An unused 200-contact connector inside a server needs a cover that keeps dust and stray screws off its contacts. It must go on and come off by hand, without tools, many times.

Take the middle of the connector's upper rim as datum. The body is 38 x 24.5 mm and stands 9 mm above its board. Its mouth is 35 x 21.5 mm and 4 mm deep. Each long side has a recess 8 mm long and 0.8 mm deep, centred, running from 6.5 mm below the rim down to the board. There are 13 mm free above the rim. The only loads are a finger's pull and the server's handling. The air is dry and reaches perhaps 60 °C, and plastics inside the server must be flame-retardant. We need 100,000 a year.

The cap has to centre itself, hold on, and still let go to a finger. I mould it in V0 polycarbonate, which stands repeated bending of a short snap leg.

A skirt of 34.6 x 21.1 mm enters the mouth with 0.2 mm a side and goes 2.8 mm deep. Two legs reach 8.7 mm down the long sides, and their barbs overlap the recess edges by 0.6 mm. The barbs' upper faces slope at 45 degrees, so a firm pull releases them. The legs are about 1.2 mm thick at the root; springing out 0.6 mm strains them by 1.5 x 1.2 x 0.6 / 7.2² = 2%.

Ledges 24 mm long stand 1.8 mm out over the sides for the fingertips. Above each barb a window opens through the top, so the mould forms the barb without a slide. The legs narrow from 5 to 4.1 mm towards their tips, which gives the steel faces a 3 degree shut-off.

The model, in CadQuery:

```python
"""Expansion cap. Its skirt centres it in the expansion connector's mouth; two legs snap over the sides and let go on their ramps."""

from math import radians, tan
import cadquery as cq

SIDES = (1, -1)  # the two flanks of a leg, along x
SHUT_OFF = 3  # the lean of an edge along which a mould's halves shut on each other
EXPANSION = (38, 24.5, 9)
CAP_LEG, CAP_HOOK_Z, CAP_BARB = (5, 1.1, 8.7), -6.5, 0.6


def cap_legs(*section):
    """A section of (y, z) corners on both sides of the cap, as wide as a leg, which narrows toward its tip."""
    half, lean = CAP_LEG[0] / 2, tan(radians(SHUT_OFF))
    outline = [(s * (half + z * lean), z) for s in SIDES for z in (-CAP_LEG[2], CAP_LEG[2])[::s]]
    taper = cq.Workplane("XZ").polyline(outline).close().extrude(EXPANSION[1], both=True)
    leg = cq.Workplane("YZ").polyline(section).close().extrude(CAP_LEG[0], both=True).intersect(taper)
    return leg.union(leg.mirror("XZ"))


def cap_windows():
    """The room over each barb, open through the top."""
    y, tip, top = EXPANSION[1] / 2, CAP_HOOK_Z - CAP_BARB - 0.1, 2
    lean = (top - tip) * tan(radians(SHUT_OFF))
    return cap_legs((y - CAP_BARB, tip), (y + 0.2, tip + CAP_BARB + 0.2), (y + 0.35, top), (y - 1.5, top), (y - 1.5 + lean, tip))


length, width, y, tip = EXPANSION[0] - 3.4, EXPANSION[1] - 3.4, EXPANSION[1] / 2, CAP_HOOK_Z - CAP_BARB - 0.1

plate = cq.Workplane("XY").rect(length + 2.5, width + 2).extrude(1.5).edges("|Z").fillet(2)
ledges = cq.Workplane("XY").rect(24, width + 7).extrude(1.5).edges("|Z").fillet(1)  # finger ledges

skirt = (
    cq.Workplane("XY").rect(length, width).extrude(-2.8).edges("|Z").fillet(1.5)
    .cut(cq.Workplane("XY").rect(length - 2.4, width - 2.4).extrude(-2.8).edges("|Z").fillet(0.5))
)

legs = cap_legs((y - CAP_BARB, 0), (y - CAP_BARB, tip), (y + 0.2, -CAP_LEG[2]), (y + 0.2 + CAP_LEG[1], -CAP_LEG[2]), (y + 0.4 + CAP_LEG[1], 0))

result = plate.union(ledges).union(skirt).union(legs).cut(cap_windows())
```
